At each pivot of a scrubber deck's lifting links, one piece joins two 4 mm mild-steel cheeks and holds the pivot's bushes; four per robot make 80 a year. From the middle of the pivot, the cheeks' inner faces lie at ±10.5 mm, their ends are 32 mm wide, and the fork round the link has its inner faces at ±37 mm. Each end takes a flanged polymer bush, 12 mm outside, which goes 12 mm deep and has a 1 mm flange, and the pivot swings about 20 degrees under up to 760 N across its axis, shared by both ends, in dirty water.

The piece must weld to steel cheeks and keep two bushes in line, so I turn it from S235 bar and bore it right through, to 11.8 mm before welding.

Its length comes from the fork. With 71 mm of sleeve and two 1 mm flanges, the link measures 73 mm in a 74 mm gap, which leaves 1 mm of side play.

The outside is 18 mm. That gives a 3 mm wall and leaves about 7 mm of cheek on either side of the hole. Each end carries 380 N some 15.5 mm beyond its cheek: 5.9 N·m on 459 mm³, or 13 MPa.

Heat matters more than stress. The cheeks' outer faces are at 14.5 mm and the bush seats begin at 23.5 mm, so fillets with 3 mm legs end 6 mm away from them. That is still near enough to draw in a 3 mm wall, so both seats must be reamed in line to 12 mm H7 after welding, for which the bore keeps 0.2 mm of stock. The model shows it reamed. Chamfers of 0.5 mm lead the bushes in.

The model, in CadQuery:

```python
"""Link sleeve."""

import cadquery as cq

LEAD_IN = 0.5
LINK_SLEEVE = (18, -35.5, 35.5), (12, -35.5, 35.5)

(outside, start, end), (bore, _, _) = LINK_SLEEVE

# a lead-in chamfer on every exposed corner
sleeve = (
    cq.Workplane("XY", origin=(0, 0, start))
    .circle(outside / 2)
    .circle(bore / 2)
    .extrude(end - start)
    .edges("%CIRCLE")
    .chamfer(LEAD_IN)
)

result = sleeve
```
